This part ties a floor robot's sprung front bumper to the chassis and sets how far it can move.
- Datum: robot centre, x right, y forward; z from the strip's underside.
- Chassis pegs, 5 mm in diameter, at (±57.0, 134.4) and (±121.7, 80.6). They stand through the strip's plane; ribs at their feet carry it.
- Bumper bosses above the strip at (0, 157.2), (±79.9, 135.0) and (±137.0, 74.9), for 2.2 mm tapping screws from below. The bosses seat at z 3.
- The bumper's wall has an inner radius of 158.2 about (0, 2).
- Side brush cases at (±90, 98), radius 17.3, have their undersides at z 2.4. The strip passes below them.
- Behind the strip, these stand through its plane: the brush cases' front screw posts, 6.2 mm in diameter, at (±78.2, 122.0); cliff sensors, 17 x 9.2 mm, at (0, 143) and, turned to face outward, at (±132.6, 53.6); and the wheel housings, which reach out to x ±114 and forward to y 79.
- Motion: 4 mm straight back, and about 1.3° of yaw when hit from the side.
- Load: the robot pushing against a wall, about 15 N.

Guide, stop and clamp can all lie in one flat part, so I make the strip a 3 mm ABS moulding with a slot for each peg.

The two inner slots are 5.4 mm wide, 0.2 mm clear on each side of the peg, and 9.06 mm long. They guide the bumper straight and end its stroke after 4 mm. If the outer slots were as tight, a side hit would jam. They are 8 mm wide and 10.9 mm long, which lets the bumper yaw.

The band between is 7.5 mm wide and follows the bumper's wall at a radius of 157.9, 0.3 mm inside it. Lugs leave about 2.2 mm of material beside each slot. Five 2.5 mm holes take the bumper's screws.

The band's inner edge, at a radius of 150.4, stays 0.6 mm off the front cliff sensor's corners at full stroke. Past the outer pegs the band narrows to 5.9 mm, to clear the outer cliff sensors when it yaws. At full yaw the strip comes within about 0.1 mm of a brush case's post and of a wheel housing, which is less than mouldings hold. Either may end the yaw early: 0.2 mm of overlap at the housing takes 0.2° off it. So before the mould is cut, the band's inner edge between the outer pegs must move out to a radius of 150.8, and the outer lugs must lose 0.4 mm on the side toward the housing. That opens both gaps to about 0.5 mm and leaves 1.8 mm of material on that side of the slot.

Under the brush cases the strip is thinned to 2 mm, which leaves 0.4 mm to slide through.

The part in build123d (millimetres):

```python
"""Retaining strip. The inner slots guide the bumper and end its stroke; the outer ones are wide and long, so that a hit from the side yaws it."""

import math
from build123d import *

DRAFT = 0.6
CLEAR = {2: 2.3, 2.2: 2.5, 2.9: 3.2}
SIDES = (1, -1)  # right, left
BUMPER_Y = 2
STROKE = 4
STRIP_R = (150.4, 157.9)
STRIP_Z = 23.6
STRIP_T = 3
STRIP_SCREW_R = 155.2
STRIP_SCREWS, STRIP_PEGS, STRIP_PEG_R, STRIP_PEG_D = (-62, -31, 0, 31, 62), (-56.5, -23, 23, 56.5), 146, 5  # bearings from the nose
PEG_PLAY, YAW_ROOM = 0.2, 1.3  # beside the inner pegs, and what the outer slots have more


def polar(r, angle, about=(0, 0)):
    return (about[0] + r * math.cos(math.radians(angle)), about[1] + r * math.sin(math.radians(angle)))


def bearing(r, angle, about=(0, 0)):
    """A point at an angle from the nose, clockwise."""
    return polar(r, 90 - angle, about)


def paired(*points):
    return [(side * x, y) for side in SIDES for x, y in points]


BRUSH_AT = (90, 98)
SIDE_Z = (16, 26, 36)


def contour(*points):
    """A closed outline of lines; a pair of points stands for an arc through the first to the second."""
    with BuildSketch() as sketch:
        with BuildLine():
            here = points[0]
            for step in (*points[1:], points[0]):
                if isinstance(step[0], tuple):
                    ThreePointArc(here, *step)
                    here = step[1]
                elif math.dist(here, step) > 1e-6:
                    Line(here, step)
                    here = step
        make_face()
    return sketch.sketch


def rect(x0, x1, y0, y1, r=0):
    with BuildSketch() as sketch:
        with Locations(((x0 + x1) / 2, (y0 + y1) / 2)):
            Rectangle(abs(x1 - x0), abs(y1 - y0))
        if r:
            fillet(sketch.vertices(), r)
    return sketch.sketch


def disc(d, *centres):
    with BuildSketch() as sketch:
        with Locations(*(centres or [(0, 0)])):
            Circle(d / 2)
    return sketch.sketch


def sector(r0, r1, half):
    """A band about the nose."""
    return contour(bearing(r0, half), bearing(r1, half), (bearing(r1, 0), bearing(r1, -half)), bearing(r0, -half), (bearing(r0, 0), bearing(r0, half)))


def edges_at(shape, z):
    return ShapeList(edge for edge in shape.edges() if all(abs((edge @ t).Z - z) < 0.001 for t in (0, 0.5, 1)))


def prism(outline, z0, z1, draft=DRAFT, true_at=None, on=Plane.XY, r=0):
    """An outline drawn from z0 to z1, narrowing by the draft; it has its true size at z0, or at true_at. r rounds its edges at z1."""
    neutral, solids = Plane((0, 0, z0 if true_at is None else true_at), z_dir=(0, 0, z1 - z0)), []
    for face in outline.faces():
        solid = Solid.extrude(Pos(0, 0, z0) * face, (0, 0, z1 - z0))
        if draft:
            solid = solid.draft([f for f in solid.faces() if abs(f.normal_at().Z) < 0.5], neutral, draft)
        solids.append(on * (solid.fillet(r, edges_at(solid, z1)) if r else solid))
    return Part(solids)


def slab(*sizes, **words):
    add(prism(*sizes, **words))


def pocket(*sizes, **words):
    add(prism(*sizes, **words), mode=Mode.SUBTRACT)


centre, r = (0, BUMPER_Y), STRIP_PEG_D / 2
with BuildPart() as strip:
    slab((sector(*STRIP_R, STRIP_PEGS[-1]) + sector(STRIP_R[0] + 1.6, STRIP_R[1], STRIP_SCREWS[-1] + 4)).moved(Pos(centre)), 0, STRIP_T, 0)
    for angle in STRIP_PEGS:
        (x, y), outer = bearing(STRIP_PEG_R, angle), abs(angle) == STRIP_PEGS[-1]
        half, stroke = r + PEG_PLAY + outer * YAW_ROOM, STROKE + outer * (YAW_ROOM + 0.5)
        slab(rect(x - half - 2.2, x + half + 2.2, y - r - 2.7, y + 21, 4) & disc(2 * STRIP_R[1] - 2, centre), 0, STRIP_T, 0)
        pocket(rect(x - half, x + half, y - r - 0.03, y + r + stroke + 0.03, r - 0.3), 0, STRIP_T, 0)
    pocket(disc(CLEAR[2.2], *[bearing(STRIP_SCREW_R, a, centre) for a in STRIP_SCREWS]), 0, STRIP_T, 0)
    pocket(disc(45, *paired(BRUSH_AT)), SIDE_Z[1] - STRIP_Z - 0.4, STRIP_T, 0)  # passes under the side brushes' cases

result = strip.part
```
